This part carries an elbow orthosis's hinge and ends its flexion. Datum: elbow axis; z = 0 where the upper thrust washer bears, skin side +z, upper arm along +y.

- Below z = 0 turns a 34 mm tongue between washers; a plate closes the stack at z = −5.12.
- The tongue's 24 mm wide neck (from radius 16.5, up to z = 0.5) swings from −y through −x. Stop it at 130°.
- Pivot sleeve: 8 mm; flange 11 mm, 8.9 over flats facing x, 1.5 thick, underside at z = 3.4. It must not turn.
- Bar 15.9 × 4 mm, round end at y = 22, skin face at z = 5; M4 screws at y = 28.5 and 37.5.
- 3 mm pins at −90° to −15° and 30° to 180° from +x, every 15°: multiples of 30° on radius 13, others on 9.2. Each brings up to 680 N.
- 4 mm pin at (12.5, 0.5): 500 N.
- 50 N acts 250 mm beyond the elbow, in the swing plane.
- Smooth toward the skin; sweat.
- 300 a year.

The pins need hard, accurate holes and the skin side must stay closed, so I mill the fork from tempered 420 stainless bar.

The cheek is 32 mm across and 5 mm thick. Each pin gets a blind seat, reamed 3 mm deep. The deepest drill point leaves 0.8 mm of metal under the skin face.

Room for the swinging neck is cut to radius 19.5 and z = 1. That leaves a bridge 4 mm thick and 23 mm wide between cheek and arm. It carries 50 N × 269.5 mm = 13.5 N m, or 38 MPa over 4 × 23²/6 mm³. The same cut forms the shoulder that meets the neck's side at 130°.

The bar lies in a 16 mm channel between 3.5 mm walls. A 9 × 11.6 mm pocket holds the flange by its flats. Both have 0.3 mm lead-ins, and the outer skin-side edge is rounded to 1 mm.

The part in CadQuery (millimetres):

```python
"""Fork. Here z = 0 lies 14.5 mm below the brief's: the upper thrust washer bears at z = 14.5."""

import math
import cadquery as cq

MOST_FLEXION = 130
LINK_W = 24
LINK_TOP = 15
NECK_STEP = 1  # the link's neck stands so far above its tongue
TONGUE_T = 4
NECK_BLEND = 6
EDGE_R = 1
WASHER_T = 0.5
END_PLAY = 0.12  # kept small, so that the tongue hardly tilts on its washers
CHEEK_D, CHEEK_T = 32, 5
SWING_GAP = 0.5  # between what swings and what stands
LEAD_IN = 0.3
TONGUE_TOP = LINK_TOP - NECK_STEP
TONGUE_UNDER = TONGUE_TOP - TONGUE_T
CHEEK_UNDER = TONGUE_TOP + WASHER_T
ROOM_TOP = LINK_TOP + SWING_GAP  # round the cheek, where the neck passes
FORK_TOP = CHEEK_UNDER + CHEEK_T
FORK_UNDER = TONGUE_UNDER - WASHER_T - END_PLAY
LINK_ROOM = 19.5  # radius, in the fork
PIVOT_D = 8
KEY_W, KEY_L, KEY_DEEP = 9, 11.6, 1.6
POCKET_R = 2.5
STOP_STEP = 15
EXTENSION_STOPS = (-2 * STOP_STEP, *range(STOP_STEP, 91, STOP_STEP))  # the first parks the pin
FLEXION_STOPS = tuple(range(0, MOST_FLEXION + STOP_STEP, STOP_STEP))  # the last parks the pin
STOP_RINGS = (13, 9.2)  # radii
PIN_D = 3
PIN_HOLE = 3.13  # plate and cheek are reamed apart: a range pin has the play to lean into line, and still bears in both
STOP_D = 4
SEAT_DEEP, SEAT_PILOT, REAM_STOCK, DRILL_POINT = 3, 0.5, 0.2, 140  # reamed; drilled so much deeper, and smaller
STOP_PLAY = 0.05  # at the shoulder
POINT_SLOPE = 1 / math.tan(math.radians(DRILL_POINT / 2))
ARM_W, ARM_L = 23, 45
UPPER_BAR_FROM = 22
UPPER_BAR_SCREWS = (28.5, 37.5)  # they clamp the dial plate too
KNUCKLE_Y = -29
BOSS_D = 15
CHANNEL_W, BAR_W, BAR_T = 16, 15.9, 4
M4_CLEAR = 4.3
FROM_AXIS = (True, False, False)


def polar(radius, angle):
    return radius * math.cos(math.radians(angle)), radius * math.sin(math.radians(angle))


def keyhole(diameter, width, length, height, blend, corner):
    """A round head with an arm along +y."""
    return (
        cq.Workplane()
        .circle(diameter / 2)
        .extrude(height)
        .union(cq.Workplane().box(width, length, height, centered=FROM_AXIS))
        .edges("|Z")
        .edges(">>Y[-2]")
        .fillet(blend)
        .edges("|Z and >Y")
        .fillet(corner)
    )


def pin_seat(reamed, pin):
    """A blind hole up from z = 0: reamed, then as drilled, with the drill's point."""
    pilot, floor = (pin - REAM_STOCK) / 2, SEAT_DEEP + SEAT_PILOT
    return (
        cq.Workplane("XZ")
        .polyline([(0, 0), (reamed / 2, 0), (reamed / 2, SEAT_DEEP), (pilot, SEAT_DEEP), (pilot, floor), (0, floor + pilot * POINT_SLOPE)])
        .close()
        .revolve(360, (0, 0), (0, 1))
    )


def link_sweep(gap):
    """Where the link lies in the fork's frame at full flexion."""
    return (
        cq.Workplane()
        .box(LINK_W + 2 * gap, -KNUCKLE_Y + BOSS_D / 2, ROOM_TOP, centered=FROM_AXIS)
        .rotate((0, 0, 0), (0, 0, 1), 180 - MOST_FLEXION)
    )


def stop_hole(limit, end):
    """In the fork's frame: where a range pin meets that end of a slot in the tongue at a flexion of limit."""
    return polar(STOP_RINGS[limit // STOP_STEP % 2], {"extension": 0, "flexion": 180}[end] - limit)


def stop_holes():
    return [stop_hole(limit, "extension") for limit in EXTENSION_STOPS] + [stop_hole(limit, "flexion") for limit in FLEXION_STOPS]


def pin_hole():
    """The 4 mm stop pin meets the end of the tongue's slot with the arm straight."""
    larger = (STOP_D - PIN_D) / 2
    return STOP_RINGS[0] - larger, larger


def upper_bar_screws():
    return [(0, y) for y in UPPER_BAR_SCREWS]


def link_room():
    """Under the cheek, and round it up to ROOM_TOP."""
    cheek = cq.Workplane(origin=(0, 0, CHEEK_UNDER)).circle(CHEEK_D / 2).extrude(CHEEK_T)
    return cq.Workplane().circle(LINK_ROOM).extrude(ROOM_TOP).union(link_sweep(STOP_PLAY)).cut(cheek)


def key_pocket(margin=0):
    """It keeps the sleeve from turning."""
    return cq.Sketch().rect(KEY_W + 2 * margin, KEY_L + 2 * margin).vertices().fillet(POCKET_R + margin)


fork = (
    keyhole(CHEEK_D, ARM_W, ARM_L, FORK_TOP - FORK_UNDER, NECK_BLEND, POCKET_R)
    .translate((0, 0, FORK_UNDER))
    .faces(">Z")
    .edges()
    .fillet(EDGE_R)
    .cut(link_room())
)

# the channel runs out through the arm's end
channel_middle = (0, UPPER_BAR_FROM + (BAR_W - CHANNEL_W) / 2 + ARM_L / 2)
fork = (
    fork.copyWorkplane(cq.Workplane(origin=(0, 0, FORK_TOP)))
    .pushPoints([channel_middle])
    .slot2D(ARM_L, CHANNEL_W, 90)
    .cutBlind(-BAR_T)
    .pushPoints([channel_middle])
    .slot2D(ARM_L + 2 * LEAD_IN, CHANNEL_W + 2 * LEAD_IN, 90)
    .cutBlind(-LEAD_IN, taper=45)
    .pushPoints([(0, 0)])
    .placeSketch(key_pocket())
    .cutBlind(-KEY_DEEP)
    .pushPoints([(0, 0)])
    .placeSketch(key_pocket(LEAD_IN))
    .cutBlind(-LEAD_IN, taper=45)
    .pushPoints(upper_bar_screws())
    .hole(M4_CLEAR)
    .copyWorkplane(cq.Workplane(origin=(0, 0, FORK_TOP - KEY_DEEP)))
    .pushPoints([(0, 0)])
    .cskHole(PIVOT_D, PIVOT_D + 2 * LEAD_IN, 90)
)

range_pin_seat = pin_seat(PIN_HOLE, PIN_D)
for x, y in stop_holes():
    fork = fork.cut(range_pin_seat.translate((x, y, CHEEK_UNDER)))
fork = fork.cut(pin_seat(STOP_D, STOP_D).translate((*pin_hole(), CHEEK_UNDER)))

result = fork
```
